- The long top rail of a cargo rack, which keeps the load on a tracked carrier's deck.
- Datum: the rail's middle, x along it, in mm.
- At x ±1315 it meets bought 6061 corner elbows, 90 outside and 87 inside, butt to butt.
- Posts of 60 diameter join it from below at x -925 and 965.
- Worst load: the cargo leans sideways on it with 2.1 kN, at mid-span between the posts.
- From each end a 6 mm lead, or a pair of 3 mm, must follow the rail to the nearest post, and then run straight down the post's inner side, 36.8 inward of the rail's axis. Its clips hold it 6.8 off the tube and 11.5 beside an M5 rivet nut, which needs a 7 hole.
- Outdoors, painted with the rack. 120 a year, the same piece left and right.

The elbows settle the section: a 90 x 1.5 mm tube gives a butt joint with no step. What remains is to see whether it is strong enough. Taken as simply supported between posts 1,890 mm apart, it bends with 2.1 x 1.89 / 4 = 0.99 kN m. Its section modulus is 9,080 mm³, so it bears 109 MPa at mid-span. That is well away from any weld, where 6061-T6 yields above 240 MPa.

The tube is sawn to 2,630 mm. Four 7 mm holes are drilled in a jig, at 1,050 and 1,210 mm each side of the middle. All lie outside the posts, clear of the most stressed length.

They sit 56.4 degrees from the tube's lowest line, toward the load. At that angle the clips bring the lead to exactly 36.8 mm inward, so it turns down the post without a kink. The pattern is symmetrical, and one piece serves both sides.

CAD program (CadQuery, mm):

```python
"""Side rail."""

import math
import cadquery as cq

LENGTH = 2900
RAIL_D, RAIL_WALL, RAIL_BEND = 90, 1.5, 90
RAIL_X = (LENGTH - RAIL_D) / 2
SIDE_RAIL_L = 2 * (RAIL_X - RAIL_BEND)
POST_D = 60
CLIP_D = 10.6
CLIP_ARM = 11.5
RAIL_CLIP_XS = (1050, 1210)
RIVET_NUTS = {5: (7, 10, 1.5, 17, 5, 15), 6: (9, 13, 2, 19, 6, 17), 10: (13, 19, 2.5, 27, 9, 24)}  # hole, head, its thickness with the seal, length; from and to which depth it is tapped
CLIP_RISE = RIVET_NUTS[5][2] + CLIP_D / 2  # of a lead over its tube
CLIP_SLANT = math.degrees(math.asin((POST_D / 2 + CLIP_RISE) / math.hypot(RAIL_D / 2 + CLIP_RISE, CLIP_ARM)) + math.atan2(CLIP_ARM, RAIL_D / 2 + CLIP_RISE))

RAIL_CLIPS = [(end * x, 0) for end in (-1, 1) for x in RAIL_CLIP_XS]

slant = math.radians(CLIP_SLANT)
clip_plane = cq.Plane(origin=(0, 0, 0), xDir=(1, 0, 0), normal=(0, math.sin(slant), -math.cos(slant)))

tube = (
    cq.Workplane("YZ")
    .circle(RAIL_D / 2)
    .circle(RAIL_D / 2 - RAIL_WALL)
    .extrude(SIDE_RAIL_L / 2, both=True)
)
holes = (
    cq.Workplane(clip_plane)
    .workplane(offset=RAIL_D / 2 - 2 * RAIL_WALL)
    .pushPoints(RAIL_CLIPS)
    .circle(RIVET_NUTS[5][0] / 2)
    .extrude(2 * RAIL_WALL)
)

result = tube.cut(holes)
```
